- Keeps the slack lower run of a drive chain from dragging on a hull's aluminium floor.
- Datum: the floor's top face, midway between two sprockets 648 mm apart.
- The chain is 08B-1, 13.8 mm wide over its plates. Taut, its underside runs 25.5 mm above the floor, at up to 0.28 m/s either way.
- Load: the sagging chain's own weight, under 5 N, with knocks on rough ground.
- The floor is 3 mm thick and has two 5.5 mm holes on the chain's line, 45 mm each side of the datum. Screws can come only from below.
- A wall stands 21 mm to one side of the chain's middle.
- Damp and some grit get in; no lubrication can be counted on.
- Ten a year.

Steel links will slide on this piece dry and in both directions. Acetal does that without grease and hardly swells in the wet.

A 20 mm square bar needs only sawing. It leaves 5.5 mm under the taut chain, so the chain touches only when it sags, and it is 6 mm wider than the links. Both ends are cut at 45 degrees, 160 long at the foot and 120 on top, so a sagging link rides up instead of catching, whichever way the chain runs.

Two 3.8 mm holes, 90 apart, take 4.8 mm tapping screws from under the floor. These reach 13 mm into the bar, which leaves 7 mm of plastic to wear before the chain meets steel.

The part in build123d (millimetres):

```python
"""Chain shoe. Wear strip that keeps the chain's lower run off the floor when that run is the slack one.
The origin is the bar's centre, 10 above the datum on the floor; the chain runs along x, and z is up."""

from build123d import *

BOTH = (1, -1)
CHAIN_X = 121
SHOE_L, SHOE, SHOE_BOLTS, SHOE_PILOT = 140, 20, 90, 3.8


def mirrored(half):
    """An outline from its half at positive x."""
    return [*half, *((-x, y) for x, y in reversed(half) if x)]


def outline(points, plane=Plane.XY, radius=0):
    with BuildSketch(plane) as sketch:
        Polygon(*points, align=None)
        if radius:
            fillet(sketch.vertices(), radius)
    return sketch.sketch


def discs(points, diameter, plane=Plane.XY):
    with BuildSketch(plane) as sketch:
        with Locations(*points):
            Circle(diameter / 2)
    return sketch.sketch


def cut_holes(points, diameter, plane, depth):
    """Holes that reach depth to both sides of plane."""
    extrude(discs(points, diameter, plane), depth, both=True, mode=Mode.SUBTRACT)


SHOE_SCREWS = [(CHAIN_X, s * SHOE_BOLTS / 2) for s in BOTH]

with BuildPart() as shoe:
    extrude(outline(mirrored([((SHOE_L + SHOE) / 2, -SHOE / 2), ((SHOE_L - SHOE) / 2, SHOE / 2)]), Plane.XZ), SHOE / 2, both=True)
    cut_holes([(y, 0) for _, y in SHOE_SCREWS], SHOE_PILOT, Plane.XY, SHOE)

result = shoe.part
```
